Something has to clamp the outer ring of a servo motor's locating bearing, 62 mm across with a seal inside 52 mm, into its aluminium bracket against 196 N of thrust. With the ring's exposed face as zero, the bracket's hub face lies 0.15 mm lower and is 69 mm across, with four ribs, faced out to 85 mm, that hold an M3 thread each on a 73 mm circle, and the potted winding begins only 3.65 mm above. The part is laid over a 36 mm shaft collar before the bearing goes on, and 20,000 a year are needed.

There are 3.65 mm for the clamp and its screw heads together, so a cap head on top is out of the question. I use a flat ring 3.04 mm thick, with countersunk screws that end below its face. That leaves 0.6 mm to the winding.

The ring is pierced and blanked from C45 plate, then drilled and countersunk. Zinc plating protects it. The steel has to be stiff, because the plate bridges from the screws at 73 mm to the bearing ring and starts 0.15 mm off the hub. It doesn't stay off: about 700 N a screw dishes the plate until its rim lands on the hub's ribs, and an M3 at 1 N m pulls some 1,700 N. By then the bearing ring is held with 2.8 kN, far more than the thrust.

The 54 mm hole leaves a 4 mm band over the outer ring, less the ring's chamfer, and stays 1 mm clear of the seal all round. It also passes easily over the collar. The outside is 84 mm, just inside the 85 mm to which the ribs are faced, with 2 mm of metal beyond each countersink. The thrust itself is small: 49 N a screw.

The part in CadQuery (millimetres):

```python
"""Bearing retainer. Origin in the face that bears on the outer ring."""

import cadquery as cq

CLEARANCE = {2.5: 2.9, 3: 3.4, 4: 4.5, 5: 5.5}
SIDES = (0, 90, 180, 270)
RETAINER_D = (54, 84)
RETAINER_T = 3.04
RETAINER_PCD = 73
RETAINER_SCREW = (3, 10)
RETAINER_SINK = 6.9

result = (
    cq.Workplane("XY")
    .circle(RETAINER_D[1] / 2)
    .circle(RETAINER_D[0] / 2)
    .extrude(RETAINER_T)
    .faces(">Z")
    .workplane(origin=(0, 0, RETAINER_T))
    .polarArray(RETAINER_PCD / 2, 45, 360, len(SIDES))
    .cskHole(CLEARANCE[RETAINER_SCREW[0]], RETAINER_SINK, 90)
)
```
